- Closes a 32 x 336 mm slot between two vacuum chambers. Two shafts push it straight onto a seat. 400 a year.
- Datum: the shafts' end faces, the gate's mid-plane, the middle between the shafts.
- Shafts: 18 mm heads at ±66 mm, with forks 13 mm deep, open 3.0 mm to side A and 3.3 mm to side B. An M4 screw crosses each, 6 mm down. A 6 mm nut neck stands 2 mm in from side A; a 7.8 mm washer with a 120° cone presses from side B.
- Seat, when shut: 14.15 mm up on side A, 50.15 mm on side B, to about ±171 mm. 45° slopes join both at 32.15 mm. A bonded rubber ridge fills the last 3.15 mm.
- Strips 10.9 mm apart take 1.6 kN sideways.
- Opening: up to 880 N per shaft.
- 1e-9 mbar, 150 °C bake.
- Comes off after one turn of each screw; never fits backwards.

The gate must carry a seal on two levels, lean on the strips and come off quickly, one way round only.

- **Make:** milled from 6061-T6 plate and polished. It stays bare, as it faces the vacuum.
- **Lands:** each half of the thickness has its own outline, 11 mm high on side A and 47 mm on side B. Both slope at 45° to 29 mm at the ends, so every land faces the stroke. That leaves the ridge its 3.15 mm.
- **Bond:** a groove 2 mm wide and 1.5 mm deep in each land keys the rubber.
- **Thickness:** 10.5 mm leaves 0.2 mm to each strip, so the strips take the 1.6 kN before the shafts bend far.
- **Tabs:** 14 x 12 x 6 mm, with open 4.5 mm slots that slide off the slack screws. A countersink on side B seats the washer's cone. Tips taper at 30° to enter the forks.
- **One way round:** a recess 6.6 mm wide and 2.3 mm deep on side A passes the nut's neck. Reversed, the 6 mm neck meets a 4.5 mm slot and stops the gate.

The part in build123d (millimetres):

```python
"""Gate."""

import math
from build123d import *

SLOT_H, SEAT_LAND = 32, 2  # the valve body's slot, a special size below the 50 of SEMI E21.1, and the metal between it and each seat
STROKE = SLOT_H + 2 * SEAT_LAND  # gate travel
SHAFT_X = 66
CLEAR = {3: 3.4, 4: 4.5, 5: 5.5, 6: 6.6}  # clearance holes
SIDES = (1, -1)
SHAFTS = [(s * SHAFT_X, 0) for s in SIDES]
GATE_L = 406
GATE_T = 10.5
GATE_MID, GATE_RISE = 29, STROKE / 2  # ends at half height; tip and shoulder lie this far above and below
RUN_X, END_X, SLOPE_R = 171, 189, 10  # the seal's loop goes round the slot
BEAD_Z = 2.8
KEY_W, KEY_H = 2, 1.5  # groove under the ridge, into which the rubber is bonded
TAB_W, TAB_L, TAB_T, TAB_R, TAB_LEAD = 14, 12, 6, 3.5, 2
RAMP = math.tan(math.radians(30))  # of the tabs' lead-ins and the washers' cones
CLAMP_AT = 6
NECK_WAY_W = 6.6
NECK_WAY_H = 2.3
CONE_D = 7.8
CUT = Mode.SUBTRACT


def taper(d0, z0, d1, z1, mode=Mode.ADD):
    with Locations((0, 0, (z0 + z1) / 2)):
        Cone(d0 / 2, d1 / 2, z1 - z0, mode=mode)


def symmetric(half):
    """An outline that is symmetric about y, from the corners (x, y, radius) of its right half in rising order."""
    corners = half + [(-x, y, r) for x, y, r in reversed(half)]
    with BuildSketch() as outline:
        Polygon(*[c[:2] for c in corners], align=None)
        for x, y, r in corners:
            if r:
                fillet(outline.vertices().sort_by_distance((x, y))[0], r)
    return outline.sketch


def gate_outline(rise):
    """The gate up to the land of the seal's run on the tip (+) or on the shoulder (-)."""
    return symmetric([(GATE_L / 2, 0, 0), (GATE_L / 2, GATE_MID, 0), (END_X, GATE_MID, SLOPE_R), (RUN_X, GATE_MID + rise, SLOPE_R)])


def gate_blank():
    """The blade with its two slotted tabs."""
    with BuildSketch() as blank:
        add(gate_outline(GATE_RISE))
        with Locations(*SHAFTS):
            Rectangle(TAB_W, 2 * TAB_L)
        fillet(blank.vertices().filter_by(lambda v: v.Y < 1 and abs(v.X) < RUN_X), TAB_R)
        with Locations(*[(x, -TAB_L) for x, _ in SHAFTS]):
            SlotCenterToCenter(2 * (TAB_L - CLAMP_AT), CLEAR[4], rotation=90, mode=CUT)
    return blank.sketch


def key_floor(rise):
    return gate_outline(rise).moved(Pos(Y=-KEY_H))


with BuildPart() as gate:
    with BuildSketch():
        add(gate_blank())
        add(gate_outline(GATE_RISE), mode=CUT)
    extrude(amount=TAB_T / 2, both=True)
    with BuildSketch(Plane.ZY):
        add(symmetric([(TAB_T / 2 - TAB_LEAD * RAMP, -TAB_L, 0), (TAB_T / 2 + (TAB_L - TAB_LEAD) * RAMP, 0, 0)]))
    extrude(amount=GATE_L / 2, both=True, mode=Mode.INTERSECT)
    for side in SIDES:
        rise = -side * GATE_RISE
        extrude(gate_outline(rise), GATE_T / 2, dir=(0, 0, side))
        with BuildSketch(Plane.XY.offset(side * BEAD_Z)):
            add(gate_outline(rise))
            add(key_floor(rise), mode=CUT)
        extrude(amount=KEY_W / 2, both=True, mode=CUT)
    with BuildSketch(Plane.XY.offset(TAB_T / 2)):
        with Locations(*[(x, -TAB_L) for x, _ in SHAFTS]):
            SlotCenterToCenter(2 * (TAB_L - CLAMP_AT), NECK_WAY_W, rotation=90)
    extrude(amount=-NECK_WAY_H, mode=CUT)
    with Locations(*[Location((x, -CLAMP_AT, -TAB_T / 2), (180, 0, 0)) for x, _ in SHAFTS]):
        taper(0, -CONE_D / 2 * RAMP, CONE_D, 0, CUT)

result = gate.part
```
